On a camera quadcopter each side arm must come off the cross tube in the field. This piece closes the tube's end and carries the arm. Measure inward from its outer tip.

- The arm's clamp has a 29.5 mm bore, 42 mm deep, and bottoms at the tip. Its M4 cross screw enters from the front at 13 mm.
- A 3 mm pressed key pin stands out aft at 11 mm and runs in the clamp's slit. Its inner end stands 1.2 mm into the bore and clocks the socket below by a groove.
- An electrical socket, 24 mm across and 18 long, sits inside with its face at 0.5 mm. Two 5 mm leads run on inward.
- The tube is 40 mm outside and ends at 54 mm. Its end is bored to 36.4 mm for 24 mm, with a 4.1 mm hole aft, 12 mm from that end.
- A landing pushes up with 370 N, 70 mm outboard of the tip.
- Salt air. 400 a year.

Clamp, socket and tube must share one axis, or the plug won't find its socket. So the part is turned from 6061-T6 bar, with journal and socket seat cut in one chucking.

The journal is 29.45 mm, 0.05 under the clamp's bore, and 44 mm long, so it fills the 42 mm depth. A cone of 8 mm and a 2 mm rim lead out to the tube's 40 mm. Behind them a 36.3 mm spigot, 23.5 mm long, leaves 0.1 mm on the diameter for glue.

Inside, the socket lies against a ledge at 18.5 mm with a 20 mm hole for the leads. Beyond it the bore opens to 25 and then 32.8 mm to save weight. At the journal's inner end the landing gives 370 N × 114 mm = 42 N m, and 35 MPa over 1,205 mm³.

The key's hole is 2.98 mm for a press fit. Holes of 4.1 mm take the arm's screw and a pin that backs up the glue.

The model, in CadQuery:

```python
"""Spar end. Its tip is z = 0, and +x is forward."""

import cadquery as cq

LEAD_IN = 0.3
SPAR_D = 40
SLIP = 0.1  # glue gap between machined faces, on the diameter
SPAR_END_D, SPAR_END_LONG, SPAR_END_CONE, SPAR_END_RIM, TUBE_LEAD_IN = 29.45, 44, 8, 2, 0.5  # a turned end steps the spar down to each tee's clamp
SPAR_SEAT_D, SPAR_SEAT_LONG, SPAR_PIN_AT = 36.4, 24, 12  # it is bonded and pinned in this bore of the tube
SPAR_END_BORES, SPAR_END_LEDGE = (20, 25, 32.8), 2  # through the ledge that its socket lies on, behind that, and under the seat
KEY_D = 3
KEY_AT = 11
PIN_GRIP = 0.02  # the seat of the key, an ISO 2338 m6 pin, is reamed this much under size
TEE_SHOULDER = 30
TEE_SCREW_AT = 43
ARM_SOCKET_D = 24
ARM_SOCKET_LONG = 18
ARM_PLUG_GAP = 0.5

SPAR_END_OUT = SPAR_END_LONG + SPAR_END_CONE + SPAR_END_RIM
PIN_HOLE = 4.1
SPAR_END_HOLES = [  # for the key, the tee's screw and the pin
    ((-SPAR_END_D / 2, 0, KEY_AT), KEY_D - PIN_GRIP, 6),
    ((SPAR_END_D / 2, 0, TEE_SCREW_AT - TEE_SHOULDER), PIN_HOLE, -6),
    ((-SPAR_SEAT_D / 2, 0, SPAR_END_OUT + SPAR_PIN_AT), PIN_HOLE, 6),
]

SPIGOT_R = (SPAR_SEAT_D - SLIP) / 2
SPAR_END_TOP, SOCKET_LEDGE = SPAR_END_OUT + SPAR_SEAT_LONG - 0.5, ARM_PLUG_GAP + ARM_SOCKET_LONG
SPAR_END_OUTSIDE = [
    (SPAR_END_D / 2 - TUBE_LEAD_IN, 0),
    (SPAR_END_D / 2, TUBE_LEAD_IN),
    (SPAR_END_D / 2, SPAR_END_LONG),
    (SPAR_D / 2, SPAR_END_OUT - SPAR_END_RIM),
    (SPAR_D / 2, SPAR_END_OUT),
    (SPIGOT_R, SPAR_END_OUT),
    (SPIGOT_R, SPAR_END_TOP - LEAD_IN),
    (SPIGOT_R - LEAD_IN, SPAR_END_TOP),
]

SOCKET_R = (ARM_SOCKET_D + SLIP) / 2
LEDGE_R, BACK_R, SEAT_R = (d / 2 for d in SPAR_END_BORES)
LEDGE_BACK = SOCKET_LEDGE + SPAR_END_LEDGE
SPAR_END_BORE = [
    (SOCKET_R + LEAD_IN, 0),
    (SOCKET_R, LEAD_IN),
    (SOCKET_R, SOCKET_LEDGE),
    (LEDGE_R + LEAD_IN, SOCKET_LEDGE),
    (LEDGE_R, SOCKET_LEDGE + LEAD_IN),
    (LEDGE_R, LEDGE_BACK - LEAD_IN),
    (LEDGE_R + LEAD_IN, LEDGE_BACK),
    (BACK_R, LEDGE_BACK),
    (BACK_R, SPAR_END_LONG + 1),
    (SEAT_R, SPAR_END_OUT - 1),
    (SEAT_R, SPAR_END_TOP),
]

end = (
    cq.Workplane("XZ")
    .polyline(SPAR_END_OUTSIDE + SPAR_END_BORE[::-1])
    .close()
    .revolve(360, (0, 0, 0), (0, 1, 0))
)
for mouth, d, depth in SPAR_END_HOLES:
    end = end.cut(cq.Workplane("YZ", origin=mouth).circle(d / 2).extrude(depth))

result = end
```
